Two short pins, one on each side, carry a robot's gas counterbalance in its bracket and let it swing by about 26°. Depths are in mm from the bracket's outer seat, where the pin goes in.

- Bracket bore: Ø25, from 0 to 76.
- Swinging yoke: bronze bush, bore Ø25.04, from 80 to 100. The hole is blind at 100. The bush bears 100 MPa.
- Load: 31.5 kN on each pin, square to its axis, once in every large move.
- An M8 set screw comes in from the side at depth 37 to keep the pin in place.
- Room outside the seat: Ø47, 12 deep, at one pin. At the other, the edge of a wall stands 20 from the pin's axis.
- Mechanics must be able to pull the pin out from outside.
- 400 a year. The bush is not greased in service.

The pin is a cantilever: the bracket holds it and the bush loads its tip. With an 18 mm overlap in the bush, the load acts about 13 mm beyond the bracket. That gives 31,500 × 13 / 1,527 mm³ = 268 MPa in bending, so I choose 42CrMo4, turned, hardened and ground. The hard surface also suits a bush that runs without grease.

The shank is 24.96 mm, which slides into the bore by hand. It is 98 mm long and stops 2 mm short of the blind end. The 1 mm chamfer on its tip leaves 17 mm to bear, so pressure in the bush is 31,500 / (25 × 17) = 74 MPa, under its 100.

A groove 9 mm wide and 21 mm across at depth 37 takes the set screw, so a burr from its tip never jams in the bore. It lies inside the bracket, away from the highest bending. A head of 35 × 8 mm sets the depth, and an M8 thread in it takes a puller.

CAD program (build123d, mm):

```python
"""Pivot pin. z = 0 is the bracket's outer seat, and z points out of the bracket: depth 37 is z = -37."""

from collections import namedtuple
from functools import cache
from build123d import *

UP = Location()
PITCH = {3: 0.5, 4: 0.7, 5: 0.8, 6: 1, 8: 1.25, 10: 1.5, 12: 1.75, 16: 2, 20: 2.5, 24: 3}
TAP_DRILL = {3: 2.5, 4: 3.3, 5: 4.2, 6: 5, 8: 6.8, 10: 8.5, 12: 10.2, 16: 14, 20: 17.5, 24: 21}
Cut = namedtuple("Cut", "kind place d depth cored stock lead length pitch", defaults=(0, 0, 0, 0, 0))


def at(z):
    return Pos(0, 0, z)


def taps(places, size, depth):
    return [Cut("tap", place, size, depth, pitch=PITCH[size]) for place in places]


def tap_drill(size, pitch):
    return TAP_DRILL[size] if pitch == PITCH[size] else size - pitch


FIT = 0.02
CHANNEL_CORNER = 7
PIN_D = 25  # of the counterbalance's pins
PIN_R = PIN_D / 2 - FIT
GROOVE_R = 10.5
PIVOT_GROOVE = 37
LUG_GROOVE = 15


def pin_profile(length, groove, head_d, head):
    return [(0, -length), (PIN_R, -length, 1), (PIN_R, -groove - 4.5), (GROOVE_R, -groove - 4.5), (GROOVE_R, 4.5 - groove), (PIN_R, 4.5 - groove),
            (PIN_R, 0), (head_d / 2, 0), (head_d / 2, head, 1), (0, head)]


PIVOT_PIN_PROFILE, LUG_PIN_PROFILE = pin_profile(98, PIVOT_GROOVE, 35, 8), pin_profile(128, LUG_GROOVE, 56, 6)
PIVOT_PIN_CUTS, LUG_PIN_CUTS = (taps([at(profile[-1][1])], 8, 12) for profile in (PIVOT_PIN_PROFILE, LUG_PIN_PROFILE))  # for a puller


def chamfered(profile):
    """The corners of a profile, with its chamfers worked in."""
    points = []
    for before, corner, after in zip(profile[-1:] + profile[:-1], profile, profile[1:] + profile[:1]):
        here = Vector(corner[:2])
        ends = [here + (Vector(other[:2]) - here).normalized() * corner[2] for other in (before, after)] if corner[2:] else [here]
        points += [(end.X, end.Y) for end in ends]
    return points


def outline(points):
    with BuildSketch() as sketch:
        with BuildLine():
            Polyline([point[:2] for point in points], close=True)
        make_face()
        for x, y, radius in (point for point in points if point[2:]):
            fillet(sketch.vertices().sort_by_distance((x, y, 0))[0], radius)
    return sketch.sketch


def turned(profile, place=UP, mode=Mode.ADD):
    revolve(place * (Plane.XZ * outline(chamfered(profile))), Axis(place), mode=mode)


def disc(d, z0, z1, place=UP, mode=Mode.ADD):
    with Locations(place * at((z0 + z1) / 2)):
        Cylinder(d / 2, abs(z1 - z0), mode=mode)


def block(x0, x1, y0, y1, z0, z1, place=UP, mode=Mode.ADD):
    with Locations(place * Pos((x0 + x1) / 2, (y0 + y1) / 2, (z0 + z1) / 2)):
        Box(abs(x1 - x0), abs(y1 - y0), abs(z1 - z0), mode=mode)


def prism(sketch, z0, z1, place=UP, mode=Mode.ADD):
    sketch = outline(sketch) if isinstance(sketch, list) else sketch
    extrude(place * at(z0) * sketch, z1 - z0, dir=Plane(place).z_dir, mode=mode)


def rounded(length, width, radius):
    return outline([(i * length / 2, j * width / 2, radius) for i, j in ((-1, -1), (1, -1), (1, 1), (-1, 1))])


def stadium(length, width):
    with BuildSketch() as sketch:
        SlotOverall(length, width)
    return sketch.sketch


@cache
def cutter(kind, d, depth, cored, stock, lead, length, pitch):
    with BuildPart() as tool:
        if kind == "slot":
            prism(stadium(length, d), -depth, stock)
        elif kind == "channel":
            prism(rounded(length, d, CHANNEL_CORNER), -depth, 1)
        elif length:
            block(-length / 2, length / 2, -d / 2, d / 2, 0, stock + 1)
        elif kind == "tap":
            core = tap_drill(d, pitch) / 2
            turned([(0, 0), (d / 2, 0), (d / 2, -depth), (core, -depth), (core, -depth - 2 * pitch), (0, -depth - 2 * pitch)])
        elif lead:
            turned([(0, 0), (d / 2 + lead, 0), (d / 2, -lead), (d / 2, -depth), (0, -depth)])
        else:
            disc(d, -depth, stock + (kind in ("face", "back")))
        if kind == "groove":
            disc(cored, -depth, 0, mode=Mode.SUBTRACT)
    return tool.part


def machine(cuts):
    add([cut.place * cutter(cut.kind, *cut[2:]) for cut in cuts], mode=Mode.SUBTRACT)


profile = PIVOT_PIN_PROFILE
cuts = PIVOT_PIN_CUTS

with BuildPart() as piece:
    turned(profile)
    if cuts:
        machine(cuts)

result = piece.part
```
